Suspension arms under a tugger hinge on this pin; one more of them serves as an arm's end stop. That makes 900 a year.

- Datum: the middle of the vehicle's width, with the pin's axis along y.
- Fixed walls: from 94 to 98 mm on each side, with reamed 8 mm holes.
- Arms: lined bushes of 8 mm bore, from 87.7 to 93.2 mm on each side.
- The space between the arms is free along the axis.
- Worst load: 620 N on each side, when the drive wheels are held raised.
- Motion: a few degrees, many times a day.
- Folded widths scatter, and the walls are coated: allow about 0.6 mm at each side.
- Mechanics must be able to take it out with hand tools.

One pin right through both walls keeps the two bushes in line, and it slides out sideways. The load passes from wall to bush over about 5.5 mm, so 620 N gives 3.4 N m. In an 8 mm pin that is 69 MPa, easy for C45.

The pin is held by a clip at each end. The grooves are 6 mm in diameter and 0.75 mm wide for standard E-clips. Their inner faces lie 98.6 mm from the middle, which leaves the 0.6 mm of play outside each wall. The whole pin is 204 mm long, with 0.6 mm chamfers to lead it through walls and bushes.

It is sawn from bright bar, and both ends are faced and grooved on the lathe. It is ground to 7.95 mm from end to end, because a lined bush wears quickly on a rough shaft, and ends left at 8 mm could jam in the holes once plated. Zinc plating keeps off rust.

The part in CadQuery (millimetres):

```python
"""Pivot pin. It is drawn along z, which is the vehicle's y; z = 0 is the middle of the vehicle's width."""

import cadquery as cq

MOUNT_Y = 98
PIN_PLAY = 0.6
PIN_D = 8
PIN_GRIP = MOUNT_Y + PIN_PLAY

r, grip, end = PIN_D / 2 - 0.025, PIN_GRIP, PIN_GRIP + 3.5
half = [(r, grip), (3, grip), (3, grip + 0.75), (r, grip + 0.75), (r, end - 0.6), (r - 0.6, end), (0, end)]  # DIN 6799 groove 6
pin = (
    cq.Workplane("XZ")
    .polyline([(x, -z) for x, z in half[::-1]] + half)
    .close()
    .revolve(360, (0, 0, 0), (0, 1, 0))
)

result = pin
```
